Under a suction plate, a thumb slide and its spring lie in an open pocket between ribs. This part shuts them in. Coordinates: x outward from the plate's centre, z = 0 at the ribs' edges, the load below.
- Slide: 18 mm wide, with a thumb piece 13 x 15 mm from x = 151 to 164 at rest. It must be able to move 5 mm inward, and no further either way.
- Spring: 5 mm outside, its axis on z = 0, from x = 137.8 to the slide, at most 7.5 N. Its seat is on a rib 2.6 mm thick with a round post of 5 mm.
- Fixing points: 2.9 mm tapping screws at (164.5, ±19.5) and (129.5, 0), heads 2.4 mm high.
- Pegs of 2.2 mm at (152, ±10.5).
- Everything, heads included, stays above z = -5.
- The plate is upside down when it is fitted, by hand.
- Yearly need: 12,000.

Height is scarce: 5 mm for cover and screw heads together. A flat plate of 2.4 mm plus 2.4 mm heads uses 4.8 mm. PA6-GF30 keeps so thin a plate stiff between its three screws.

Half of the spring lies below the ribs' edges, so the plate bulges into a half-round tunnel of 2.8 mm inner radius with a 1.8 mm wall. It ends at z = -4.6 and also clears the post.

The window is 18 mm long, from x = 146 to 164: the thumb piece's 13 mm plus 5 mm of travel. Its two ends are the slide's stops, so no other part is needed for that. It is 15.5 mm wide at the seating face, 0.25 mm clear on each side.

Two 2.4 mm holes drop over the pegs and hold the cover against the spring while the screws go in. The plan is a triangle of three rounded ears with a waist. It is injection moulded, parted at its seating face and gated at one ear.

The part in CadQuery (millimetres):

```python
"""Lock cover. The origin lies on the spring's axis, at its seat; the window's ends stop the slider."""

import math
import cadquery as cq

DRAFT = 1  # moulded walls
GUIDE_DRAFT = 0.6  # moulded faces that guide or seat
PLAY = 0.2  # a side, between moulded pieces
PITCH = 21  # of the plate's ribs
RIB = 2.6
LOCK_TRAVEL = 5
SLIDER_BACK = 151
THUMB_LENGTH = 13
THUMB_WIDTH = 15
THUMB_R = 1.5
LOCK_SEAT = 6.5 * PITCH + RIB / 2  # the rib whose post backs the spring's whole end coil
TUNNEL_R = 2.8
TUNNEL_WALL = 1.8
COVER_THICK, EAR, EAR_R, WAIST_WIDTH = 2.4, 5, 4.5, 27
LOCK_SCREWS = [(164.5, -19.5), (164.5, 19.5), (129.5, 0)]
PEG_D = 2.2
LOCK_PEGS = [(152, -PITCH / 2), (152, PITCH / 2)]
ST_HOLE_D = 3.2


def tan(degrees):
    return math.tan(math.radians(degrees))


screws = [(x - LOCK_SEAT, y) for x, y in LOCK_SCREWS]
pegs = [(x - LOCK_SEAT, y) for x, y in LOCK_PEGS]
(ear_x, ear_y), (tail_x, _) = screws[1:]
window, post, depth = SLIDER_BACK - LOCK_TRAVEL - LOCK_SEAT, RIB + PLAY, TUNNEL_R + TUNNEL_WALL + PLAY

half = [
    (ear_x + EAR, ear_y + EAR),
    (ear_x - EAR, ear_y + EAR),
    (ear_x - 2 * EAR, WAIST_WIDTH / 2),
    (window, WAIST_WIDTH / 2),
    (tail_x - EAR, EAR),
]
outline = [(x, -y) for x, y in reversed(half)] + half
plan = cq.Sketch().polygon(outline + outline[:1]).vertices().fillet(EAR_R)
cover = cq.Workplane("XY").placeSketch(plan).extrude(-COVER_THICK, taper=2 * DRAFT)

outer_r = TUNNEL_R + TUNNEL_WALL
tunnel = (
    cq.Workplane("YZ")
    .workplane(offset=-post - TUNNEL_WALL)
    .moveTo(-outer_r, 0)
    .threePointArc((0, -outer_r), (outer_r, 0))
    .close()
    .extrude(post + window + TUNNEL_WALL + 1)
)
bore = cq.Workplane("YZ").workplane(offset=-post).circle(TUNNEL_R).extrude(post + window + 1)

opening = THUMB_LENGTH + LOCK_TRAVEL
oblong = (
    cq.Sketch()
    .rect(opening + 2 * depth * tan(GUIDE_DRAFT), THUMB_WIDTH + 3 * PLAY)
    .vertices()
    .fillet(THUMB_R)
)
thumb_window = (
    cq.Workplane("XY", origin=(window + opening / 2, 0, -depth))
    .placeSketch(oblong)
    .extrude(depth, taper=GUIDE_DRAFT)
)

result = (
    cover.union(tunnel)
    .cut(bore)
    .cut(thumb_window)
    .copyWorkplane(cq.Workplane("XY"))
    .pushPoints(screws)
    .hole(ST_HOLE_D)
    .pushPoints(pegs)
    .hole(PEG_D + PLAY)
)
```
